Sunk in the door, this part holds a cabinet hinge's pivot and closing spring. Datum: bore centre at the door's back; x away from the door's hinge edge, z out of the door.

- Bore 35 mm, 11 mm deep. No. 6 countersunk screws at x 9.5, 45 mm apart.
- Pivot pin, 3 mm, along y at x −12.8, z −6.0. The arm on it is 14.8 mm wide, with an eye 12.6 mm wide and a tongue 6 mm wide, whose round end reaches 3.8 mm from the pin's axis and presses on the spring.
- The shut hinge's front enters from above: 19.4 mm wide, and 20.6 mm over the ends of the pin through it.
- Leaf spring, 1 mm thick: it bears at x −1.8, z −10.0, then climbs toward the pivot at 23 degrees, 14.4 mm wide. Under the pivot it sinks to z −10.8, and its tip reaches x −17.1. Its 6 mm tail ends at x 10.6, top at z −9.8, and pushes up.
- The spring loads the pin with about 260 N and is dragged toward it with 70 N.
- Door weight: 75 N along the pin.
- 2,000,000 a year.

Everything has to fit in a shallow bore, so the wall must be thin. In 0.8 mm DC04 the pocket is 10.8 mm deep and its walls stay within 17.2 mm of the centre. The same pocket with 1.2 mm walls would reach 17.6 mm, outside the bore. It is drawn, redrawn and restruck, pierced afterwards, then carbonitrided and nickel plated.

Inside, the pocket is 22.4 mm wide for the hinge's front. Sloping shoulders narrow it to 15 mm at the pivot, where the walls guide the arm and take the door's weight.

The floor does the spring's work. A raised tab with a slit holds the tail down. A bead 0.5 mm high, its flank at the spring's own 23 degrees, takes the 70 N drag. An opening under the pivot lets the blade sink, and a window in the end wall clears its tip.

The flange spreads into two wings, 60 mm overall, with raised pads countersunk for the screws.

The model, in FreeCAD:

```python
"""Cup. Here z 0 is the underside of its floor, 10.8 mm below the brief's datum at the door's back."""

from math import asin, atan2, cos, degrees, hypot, radians, sin, tan
import FreeCAD as App
import Part
from FreeCAD import Vector


def mirrored(half):
    """A whole outline from its corners on the +y side."""
    return half + [(x, -y, *radius) for x, y, *radius in reversed(half)]


def joggle(radii, straight, rise):
    """Angle and run of two opposite bends with a straight between them, which shift a strip by rise."""
    angle = asin((rise - radii) / hypot(radii, straight)) + atan2(radii, straight)
    return degrees(angle), radii * sin(angle) + straight * cos(angle)


PIVOT = Vector(-12.8, 0, 4.8)  # so placed that a square-edged 19 mm door opens fully and clears the frame
FIT = 0.1
CUP_T, CUP_DEPTH = 0.8, 10.8
FLANGE_D, WING_L, WING_SPAN, WING_R, WING_ROOT_R = 38, 20, 60, 5, 1.5
SCREW_X, SCREW_PITCH, SCREW_HOLE, SCREW_SINK = 9.5, 45, 5.8, 8.3
PAD_L, PAD_W, PAD_Y, PAD_R, PAD_H = 18, 16, 21.1, 4.2, 1
POCKET_END, POCKET_W, POCKET_CORNER, POCKET_R, FLOOR_R, RIM_R = 15.2, 22.4, (3, 4.7), 3.5, 1.6, 1.4
SHOULDER_X, SHOULDER_RUN, SHOULDER_LEAN, NECK_W = -3.2, 2.4, 27, 15
TAB_X, TAB_END, TAB_W, TAB_R, SLIT_X, SLIT_Y = 8, 11.8, 9, 1.8, 6.4, 4.6
TAB_H, TAB_SLOPE, TAB_DRAFT = 1.5, 10, 35  # the tab falls toward its closed end, and the spring bears there
NECK_END, NECK_R = -15.3, 2
OPENING_X, OPENING_W = -8, 13.2  # the floor is open under the pivot, so that the spring can sink
NOSE_WINDOW_H = 7.5  # the neck's end is open for the eye, the tongue and the spring's tip
SCREWS = [(SCREW_X, SCREW_PITCH / 2), (SCREW_X, -SCREW_PITCH / 2)]
SLIT = mirrored([(TAB_X, SLIT_Y, CUP_T / 2), (SLIT_X, SLIT_Y, CUP_T / 2)])  # the spring's tail steps down through it
OPENING = mirrored([(OPENING_X, OPENING_W / 2, CUP_T), (NECK_END + CUP_T, OPENING_W / 2)])
NOSE_WINDOW = [(-OPENING_W / 2, 0), (OPENING_W / 2, 0), (OPENING_W / 2, NOSE_WINDOW_H, CUP_T), (-OPENING_W / 2, NOSE_WINDOW_H, CUP_T)]
PIVOT_D = 3
PIVOT_HOLE = PIVOT_D + FIT
NOSE_REACH = 3.8
SPRING_T = 1
BLADE_W = 14.4
SPRING_R = 4
LAND = 1.05
TAIL_END = 10.6
ARC_RISE, RISE_L = radians(22), 3.4  # it climbs to the hump as gently as the shut arm's neck, which so stays clear of it
ARC_OFF = Vector(0, SPRING_R - NOSE_REACH, 0)  # the arc's centre lies so far off the pivot, and the open door stays where it is left
RADII = 2 * SPRING_R + SPRING_T
HUMP = Vector(PIVOT.x, PIVOT.z, 0) + ARC_OFF + Vector(
    RISE_L * cos(ARC_RISE) + RADII * sin(ARC_RISE), RISE_L * sin(ARC_RISE) - RADII * cos(ARC_RISE), 0)
ROOT, ROOT_RUN = joggle(RADII, LAND, HUMP.y + SPRING_R - CUP_T)
ROOT_X = HUMP.x + ROOT_RUN
BEAD_W, BEAD_H = 3.2, 0.5
BEAD_X = ROOT_X - (SPRING_R + SPRING_T) * tan(radians(ROOT / 2)) - BEAD_W / 2 + FIT  # it seats the tail in the tab's closed end


def rounded(outline):
    """A closed wire through the corners, rounded at those that have a radius."""
    corners = [Vector(corner[0], corner[1], 0) for corner in outline]
    bends = []
    for i, (x, y, *radius) in enumerate(outline):
        corner = corners[i]
        if not radius:
            bends.append((corner,))
            continue
        r = radius[0]
        back = (corners[i - 1] - corner).normalize()
        ahead = (corners[(i + 1) % len(corners)] - corner).normalize()
        half = back.getAngle(ahead) / 2
        inward = (back + ahead).normalize()
        bends.append((corner + back * (r / tan(half)),
                      corner + inward * (r / sin(half) - r),
                      corner + ahead * (r / tan(half))))
    edges = []
    for last, bend in zip(bends[-1:] + bends[:-1], bends):
        edges.append(Part.LineSegment(last[-1], bend[0]).toShape())
        if len(bend) == 3:
            edges.append(Part.Arc(*bend).toShape())
    return Part.Wire(edges)


def rounded_rect(length, width, radius):
    return rounded(mirrored([(length / 2, width / 2, radius), (-length / 2, width / 2, radius)]))


def tapered_block(length, width, radius, height, taper, *edge_radius):
    """A rounded block on z 0 whose sides lean inward by taper; its top edge may be rounded too."""
    x, y = length / 2 - radius, width / 2 - radius
    run = height * tan(radians(taper))
    section = Part.Face(rounded([(0, 0), (radius, 0), (radius - run, height, *edge_radius), (0, height)]))
    section.rotate(Vector(0, 0, 0), Vector(1, 0, 0), 90)

    core = Part.makeBox(2 * x, 2 * y, height, Vector(-x, -y, 0))
    border = []
    for i, (corner_x, corner_y) in enumerate([(x, y), (-x, y), (-x, -y), (x, -y)]):
        corner = section.revolve(Vector(0, 0, 0), Vector(0, 0, 1), 90)
        side = section.extrude(Vector(0, -2 * (x if i % 2 else y), 0))
        for piece in (corner, side):
            piece.rotate(Vector(0, 0, 0), Vector(0, 0, 1), 90 * i)
            piece.translate(Vector(corner_x, corner_y, 0))
            border.append(piece)
    return core.multiFuse(border).removeSplitter()


def slot(length, width):
    """A wire with round ends, long in y."""
    r, y = width / 2, (length - width) / 2
    return Part.Wire([
        Part.Arc(Vector(r, y, 0), Vector(0, y + r, 0), Vector(-r, y, 0)).toShape(),
        Part.LineSegment(Vector(-r, y, 0), Vector(-r, -y, 0)).toShape(),
        Part.Arc(Vector(-r, -y, 0), Vector(0, -y - r, 0), Vector(r, -y, 0)).toShape(),
        Part.LineSegment(Vector(r, -y, 0), Vector(r, y, 0)).toShape(),
    ])


def pocket_outline(z, below):
    """The pocket's inside at a height, its walls moved out by below; the radius is negative where the wall turns outward."""
    run, rise = POCKET_CORNER
    corner = hypot(run, rise)
    side, neck = POCKET_W / 2 + below, NECK_W / 2 + below
    slant, lean = SHOULDER_RUN / (side - neck), tan(radians(SHOULDER_LEAN))
    x = SHOULDER_X - (z - CUP_T) * lean + below * (slant - hypot(hypot(1, slant), lean))
    return mirrored([(POCKET_END + below, POCKET_W / 2 - rise + below * (corner - rise) / run, POCKET_R + below),
                     (POCKET_END - run + below * (corner - run) / rise, side, POCKET_R + below),
                     (x, side, POCKET_R + below), (x - SHOULDER_RUN, neck, below - POCKET_R),
                     (NECK_END - below, neck, NECK_R + below)])


def cup_form(below):
    """A block whose top lies so far below the cup's upper face."""
    top, flank = CUP_DEPTH + CUP_T - below, below * tan(radians(45 / 2))
    floor, brim = CUP_T - below, top + CUP_T - below / 2

    sections = [
        rounded([corner[:2] for corner in pocket_outline(z, below)]).translated(Vector(0, 0, z))
        for z in (floor, brim)
    ]
    pocket = Part.makeLoft(sections, True, True)
    middle = (floor + brim) / 2
    for x, y, radius in pocket_outline(middle, below):
        corner = Vector(x, y, middle)
        edge = min(pocket.Edges, key=lambda e: (e.CenterOfMass - corner).Length)
        pocket = pocket.makeFillet(abs(radius), [edge])
    bottom = min(pocket.Faces, key=lambda f: f.CenterOfMass.z)
    pocket = pocket.makeFillet(FLOOR_R + below, bottom.Edges)

    # holds the spring's tail down
    inset = below * tan(radians(45 - TAB_DRAFT / 2))
    above_tab = Part.makeBox(2 * TAB_W, 2 * TAB_W, 2 * TAB_W, Vector(-TAB_W, -TAB_W, 0))
    above_tab.rotate(Vector(0, 0, 0), Vector(0, 1, 0), TAB_SLOPE)
    above_tab.translate(Vector(TAIL_END, 0, floor + SPRING_T))
    tab = tapered_block(TAB_END - SLIT_X - 2 * inset, TAB_W - 2 * inset, TAB_R - inset, TAB_H, TAB_DRAFT)
    tab.translate(Vector((TAB_END + SLIT_X) / 2, 0, floor))
    tab = tab.cut(above_tab)

    # the spring's rising flank bears on it, so the tongue can't draw the spring toward the pivot
    inset = below * tan(radians(ROOT / 2))
    crest = inset + BEAD_H / tan(radians(ROOT))
    bead = Part.makeLoft([
        slot(BLADE_W - 2 * inset, BEAD_W - 2 * inset),
        slot(BLADE_W - 2 * crest, BEAD_W - 2 * crest).translated(Vector(0, 0, BEAD_H)),
    ], True, True)
    bead.translate(Vector(BEAD_X, 0, floor))

    form = Part.makeBox(2 * FLANGE_D, 2 * WING_SPAN, 2 * CUP_DEPTH,
                        Vector(-FLANGE_D, -WING_SPAN, top - 2 * CUP_DEPTH))
    form = form.cut(pocket)
    face = max(form.Faces, key=lambda f: f.CenterOfMass.z)
    rim = [wire for wire in face.Wires if not wire.isSame(face.OuterWire)][0].Edges
    form = form.makeFillet(RIM_R - below, rim)

    # screw pads
    pad = tapered_block(PAD_L - 2 * flank, PAD_W - 2 * flank, PAD_R - flank, PAD_H, 45, RIM_R - below)
    for y in (PAD_Y, -PAD_Y):
        form = form.fuse(pad.translated(Vector(SCREW_X, y, top)))

    # countersinks for No. 6 wood screws
    sink_r = SCREW_SINK / 2 + flank
    for x, y in SCREWS:
        form = form.cut(Part.makeCone(sink_r - PAD_H, sink_r, PAD_H, Vector(x, y, top)))
    return form.fuse(tab).fuse(bead)


def cup_shell():
    """The cup as drawn, before it is pierced."""
    wings = Part.Face(rounded_rect(WING_L, WING_SPAN, WING_R)).extrude(Vector(0, 0, 4 * CUP_DEPTH))
    wings.translate(Vector(SCREW_X, 0, -2 * CUP_DEPTH))
    flange = Part.makeCylinder(FLANGE_D / 2, 4 * CUP_DEPTH, Vector(0, 0, -2 * CUP_DEPTH))
    flange = flange.fuse(wings).removeSplitter()
    roots = [e for e in flange.Edges
             if e.CenterOfMass.x < 0 and 1 < abs(e.CenterOfMass.y) < FLANGE_D / 2]
    flange = flange.makeFillet(WING_ROOT_R, roots)
    return flange.common(cup_form(0)).cut(cup_form(CUP_T))


result = cup_shell()
for outline in (SLIT, OPENING):
    result = result.cut(Part.Face(rounded(outline)).extrude(Vector(0, 0, 2 * CUP_DEPTH)))
for x, y in SCREWS:
    result = result.cut(Part.makeCylinder(SCREW_HOLE / 2, 2 * CUP_DEPTH, Vector(x, y, 0)))
pivot_hole = Part.makeCylinder(
    PIVOT_HOLE / 2, POCKET_W, Vector(PIVOT.x, -POCKET_W / 2, PIVOT.z), Vector(0, 1, 0))
nose_window = Part.Face(rounded(NOSE_WINDOW)).extrude(Vector(0, 0, 2 * (CUP_T + FIT)))
nose_window.Placement = App.Placement(
    Vector(NECK_END - CUP_T - FIT, 0, 0), App.Rotation(Vector(1, 1, 1), 120))  # drawn in y and z

result = result.cut(pivot_hole).cut(nose_window).removeSplitter()
Part.show(result)
```
